A spur pinion sits on a servo motor's 19 mm keyed shaft, against a shoulder, and needs an end stop. The pinion has 24 teeth of module 1.5, so its roots lie on 32 mm, and its face stands 2 mm beyond the shaft's end. The shaft has an M6 thread, 17 mm deep. Only 6 mm of free height remain between the pinion's face and a gearbox housing. The mesh gives no axial thrust, but the drive reverses constantly and runs in grease. One goes into each of 400 robots a year.

The 6 mm gap rules out an ordinary screw head on a washer, so the head has to lie inside the part. It is a 4 mm disc of C45, turned from bar and countersunk for an M6 screw. The head ends flush, and 2 mm stay free to the housing.

The diameter is 26 mm: wide enough to bear on the pinion round its 19 mm bore, and well inside the tooth roots, so the mating gear can't touch it.

Because the shaft ends 2 mm short, the washer presses on the pinion alone and clamps it against the shoulder. An M6 × 20 screw still finds 14 mm of thread.

CAD program (OpenSCAD, mm):

```openscad
// Pinion washer.

$fn = 96;

CLEAR = 6.6;
SUNK_HEAD = 13.44;  // ISO 10642
WASHER_D = 26;
WASHER_T = 4;
EDGE_BREAK = 0.5;

SINK = (SUNK_HEAD - CLEAR) / 2;
WASHER_PROFILE = [
    [CLEAR / 2, 0],
    [WASHER_D / 2, 0],
    [WASHER_D / 2, WASHER_T - EDGE_BREAK],
    [WASHER_D / 2 - EDGE_BREAK, WASHER_T],
    [CLEAR / 2 + SINK, WASHER_T],
    [CLEAR / 2, WASHER_T - SINK]
];

rotate_extrude()
    polygon(WASHER_PROFILE);
```
